When a removable rotor arm slides into an aircraft's hub, this pin must turn it to the right angle before the electrical contacts meet. It stands on the arm's 3 mm root plate, in a 3.1 mm hole 19 mm from the arm's axis, and an M3 nut 2.4 mm thick holds it from behind. It enters a slot 4.1 mm wide in the hub's bulkhead, whose face is 1.9 mm from the plate when the arm is home. The connector starts to engage 6.7 mm before home. In a fast turn the rotor's gyroscopic effect twists the arm with about 0.6 N m. Fitting is frequent and often gritty. Yearly need: 480.

Frequent sliding in grit and damp calls for stainless steel. Ground 303 rod already has the finished Ø4 mm surface, so the lathe only cuts the two ends.

The pin stands 16 mm out of the plate. Its last 4 mm taper to Ø1.6 mm, which lets it find the slot when the arm is more than 1 mm off. The full diameter enters 12 − 1.9 = 10.1 mm before home, 3.4 mm ahead of the connector. In the 4.1 mm slot it leaves only about 0.15° of twist either way.

Behind the shoulder is an M3 stud, 7 mm long: 3 mm for the plate, 2.4 mm for the nut and 1.6 mm to spare. The twist puts 0.6 / 0.019 = 32 N on the pin. At the middle of the bulkhead, 3.4 mm out, that gives about 81 MPa in the thread's core even without help from the clamped shoulder, which 303 bears.

The part in FreeCAD (millimetres):

```python
"""Arm dowel."""

import FreeCAD as App
import Part
from FreeCAD import Vector

DOWEL = (4, 16)
DOWEL_NOSE = (1.6, 4)
DOWEL_STUD = (3, 7)

(d, length), (tip, taper), (stud, stud_l) = DOWEL, DOWEL_NOSE, DOWEL_STUD

nose = Part.makeCone(tip / 2, d / 2, taper, Vector(0, 0, -length))
body = Part.makeCylinder(d / 2, length - taper, Vector(0, 0, taper - length))
pin = Part.makeCylinder(stud / 2, stud_l)
pin = pin.makeChamfer(0.4, [e for e in pin.Edges if e.CenterOfMass.z > stud_l - 0.01])

result = body.multiFuse([nose, pin]).removeSplitter()
Part.show(result)
```
